To lift a robot's tool shaft, a 12 mm wide T5 belt from a flanged 30-tooth pulley must turn a ball screw's nut at 1/1.3 of the motor's speed, up to 3,300 rpm and 1.24 N m. Taking the belt's middle as datum, the nut's end face lies 4 mm above it, with a nose of Ø39.5 and four M4 threads on Ø31; a 20 mm shaft runs through the centre. The pulley and its belt turn in a bore of Ø67, between a fixed lid 8 mm above the datum and another turning pulley 9 mm below. It works indoors, clean and dry, and 1,000 are needed a year.

The ratio fixes 39 teeth, which gives a tip diameter of 61.2. With the belt's back that makes 63.2 in the Ø67 bore. Flanges 1.5 thick on a 13 mm face would touch the lid, so the small pulley's flanges guide the belt. I turn the part from 6061 toothed bar, which saves cutting teeth, and anodise it.

The face is 14 wide for the 12 mm belt and leaves 1 mm to the lid and 2 to the pulley below. That is too little for screw heads, so they lie in a recess of Ø40, 4.2 deep, for M4 heads 4 high.

A seat 3 deep fits over the nut's nose and is bored true to the teeth, so that the belt runs without a wobble. Between seat and recess stays a web of 6.8, through which four screws clamp it to the nut. The 22 mm bore clears the shaft by 1 all round.

CAD program (CadQuery, mm):

```python
"""Screw pulley, drawn upside down: z = 0 is the belt's middle, and the nut and the lid lie toward -Z."""

import math
import cadquery as cq


def sin(angle):
    return math.sin(math.radians(angle))


def cos(angle):
    return math.cos(math.radians(angle))


def pitch_diameter(belt, teeth):
    return teeth * belt["pitch"] / math.pi


def tip_diameter(belt, teeth):
    return pitch_diameter(belt, teeth) - belt["under"]


LEAD_IN = 0.5
CLEARANCE = {3: 3.4, 4: 4.5, 5: 5.5, 8: 9}
SCREW_NUT = dict(nose=39.5, nose_long=11, circle=31, tail=39, long=45)
SCREW_SEAT = 285
T5 = dict(pitch=5, under=0.85, back=1, wide=12, face=13, groove=(1.25, 1.3, 0.4, 25, 0.6), tooth=(2.65, 1.2, 20))  # the belt's tooth: root, height and lean
LIFT_TEETH = (30, 39)
LIFT_BELT_Z = 270
PULLEY_BORE, HEAD_RECESS, HEAD_DEEP = 22, 40, 4.2


def chamfered(corners):
    """Corners (diameter, z) or (diameter, z, chamfer) as points (radius, z)."""
    points = []
    for k, corner in enumerate(corners):
        here = cq.Vector(corner[0] / 2, corner[1])
        if len(corner) == 2:
            points.append(here)
        else:
            points += [here + (cq.Vector(c[0] / 2, c[1]) - here).normalized() * corner[2] for c in (corners[k - 1], corners[(k + 1) % len(corners)])]
    return [(round(p.x, 4), round(p.y, 4)) for p in points]


def turned(point, angle, side=1):
    """The point on this side of its groove (1 or -1), turned about the pulley's axis."""
    x, y = point.x, side * point.y
    return (x * cos(angle) - y * sin(angle), x * sin(angle) + y * cos(angle))


def toothed(belt, teeth):
    """A pulley's section, with the grooves of its belt's standard."""
    tip, (deep, flat, root, lean, edge) = tip_diameter(belt, teeth) / 2, belt["groove"]
    along, across = cq.Vector(cos(lean), sin(lean)), cq.Vector(-sin(lean), cos(lean))
    floor = cq.Vector(tip - deep, flat / 2)
    root_centre = floor + cq.Vector(root, 0)
    foot = root_centre + across * root
    root_middle = root_centre + (across - cq.Vector(1, 0)).normalized() * root
    crest = foot + along * (math.sqrt((tip - edge) ** 2 - (foot.dot(across) + edge) ** 2) - foot.dot(along))
    edge_centre = crest + across * edge
    outward = edge_centre.normalized()
    land = outward * tip
    edge_middle = edge_centre + (outward - across).normalized() * edge

    step = 360 / teeth
    rim = cq.Workplane("XY").moveTo(*turned(land, 0, -1))
    for k in range(teeth):
        a = k * step
        rim = (
            rim.threePointArc(turned(edge_middle, a, -1), turned(crest, a, -1))
            .lineTo(*turned(foot, a, -1))
            .threePointArc(turned(root_middle, a, -1), turned(floor, a, -1))
            .lineTo(*turned(floor, a))
            .threePointArc(turned(root_middle, a), turned(foot, a))
            .lineTo(*turned(crest, a))
            .threePointArc(turned(edge_middle, a), turned(land, a))
            .threePointArc(turned(cq.Vector(tip, 0), a + step / 2), turned(land, a + step, -1))
        )
    return rim.close()


SCREW_FACE = SCREW_SEAT - SCREW_NUT["nose_long"]
SCREW_PULLEY_HALF = 7
PULLEY_SCREWS = 4


def nut_pulley_section(tip, half, nose, face):
    """Its seat for the nut's nose opens downward, the recess for the screw heads upward."""
    return [(PULLEY_BORE, face), (nose, face), (nose, -half, LEAD_IN), (tip, -half), (tip, half), (HEAD_RECESS, half, LEAD_IN), (HEAD_RECESS, half - HEAD_DEEP), (PULLEY_BORE, half - HEAD_DEEP)]


SCREW_PULLEY = nut_pulley_section(tip_diameter(T5, LIFT_TEETH[1]), SCREW_PULLEY_HALF, SCREW_NUT["nose"], LIFT_BELT_Z - SCREW_FACE)


def from_pulley_bar(section, belt, teeth):
    """What is left of a toothed bar that is turned to this section inside its teeth."""
    rim = max(corner[0] for corner in section)
    corners = [(d + 2 if d == rim else d, *rest) for d, *rest in section]
    bar = toothed(belt, teeth).extrude(belt["face"], both=True)
    return (
        cq.Workplane("XZ")
        .polyline(chamfered(corners))
        .close()
        .revolve(360, (0, 0, 0), (0, 1, 0))
        .intersect(bar)
    )


belt = T5
teeth = LIFT_TEETH[1]

holes = (
    cq.Workplane("XY")
    .polarArray(SCREW_NUT["circle"] / 2, 0, 360, PULLEY_SCREWS)
    .circle(CLEARANCE[4] / 2)
    .extrude(belt["face"], both=True)
)

result = from_pulley_bar(SCREW_PULLEY, belt, teeth).cut(holes)
```
